- Job: keep a 100 mL spill on the painted steel floor of an instrument's process bay, away from the electronics below and in front.
- Datum: the deck's front face, which closes the bay at the rear, and the instrument's middle. Side walls stand 298 mm either side of the middle.
- The floor ends 133 mm ahead of the deck. A cut-out, open to the front, reaches back to 56 mm ahead of the deck and 144 mm either side of the middle.
- A plastic screen housing rises through the cut-out. Its sides stand at 141 mm. Its back is 62 mm ahead of the deck at floor level and leans forward 0.7 mm per mm of height; its rear corners are rounded by about 17 mm.
- The door's stops come down as far back as 117 mm ahead of the deck.
- A loose tray of 140 x 56 mm stands on the floor and takes up room.
- Saline, and daily wiping with 70% ethanol.
- 300 a year.

The spill has two ways out: over the floor's front edge, and down the gap round the screen housing. One kerb closes both, with its ends sealed to the walls. It runs in from each wall, turns back along the housing and crosses behind it.

The kerb is 6 mm high. Behind it the floor holds (596 x 109 - 296 x 60) x 6 = 283 mL, less 47 mL under the tray, which is over twice the spill.

I cut it by laser from 6 mm self-adhesive silicone sheet. The shape is flat, so it needs no mould, and silicone bears saline and ethanol. In one piece it has no joints along its length. Its two ends stop at 298 mm, just where the walls stand, and nothing presses them there: left bare, a strip cut 0.5 mm short would leak over the floor's front edge. So once the strip is bonded down, each end is sealed to its wall with a bead of neutral-cure silicone sealant, over the full 6 mm of height and on the spill's side. The bead fills such a gap, bears saline and ethanol as the strip does, and cures before the instrument is used.

Beside the housing the strip is 8 mm wide: 4 mm bonded to the floor and 4 mm over the cut-out. Its edge lies at 140 mm, so the housing presses it back by 1 mm. Behind the housing the lower edge is pressed by about 1.3 mm. The front runs are 6 mm wide and start 115 mm ahead of the deck, 2 mm clear of the door's stops.

CAD program (FreeCAD, mm):

```python
"""Spill seal. The deck's front face lies at y = -75, -y points forward, and the floor is z = 0."""

import FreeCAD as App
import Part
from FreeCAD import Vector

RECESS_HALF = 136
INNER = 298  # the side walls; a bead of silicone sealant, laid at fitting, joins each end to its wall
KERB_Y = -190
KERB = 6


def both_sides(half):
    return half + [(-x, y, r) for x, y, r in half[::-1]]


lip, edge = RECESS_HALF + 4, RECESS_HALF + 12

# Corners (x, y, radius)
corners = both_sides([
    (edge, -124, 6),
    (edge, KERB_Y + KERB, 2),
    (INNER, KERB_Y + KERB, 0),
    (INNER, KERB_Y, 0),
    (lip, KERB_Y, 0),
    (lip, -138.1, 18),
])
points = [Vector(x, y, 0) for x, y, r in corners]
seal = Part.Face(Part.makePolygon(points + points[:1])).extrude(Vector(0, 0, KERB))

# Round the upright edges, one radius at a time
for radius in (6, 2, 18):
    middles = [Vector(x, y, KERB / 2) for x, y, r in corners if r == radius]
    uprights = [e for e in seal.Edges
                if any(e.CenterOfMass.distanceToPoint(m) < 0.01 for m in middles)]
    seal = seal.makeFillet(radius, uprights)

result = seal
Part.show(result)
```
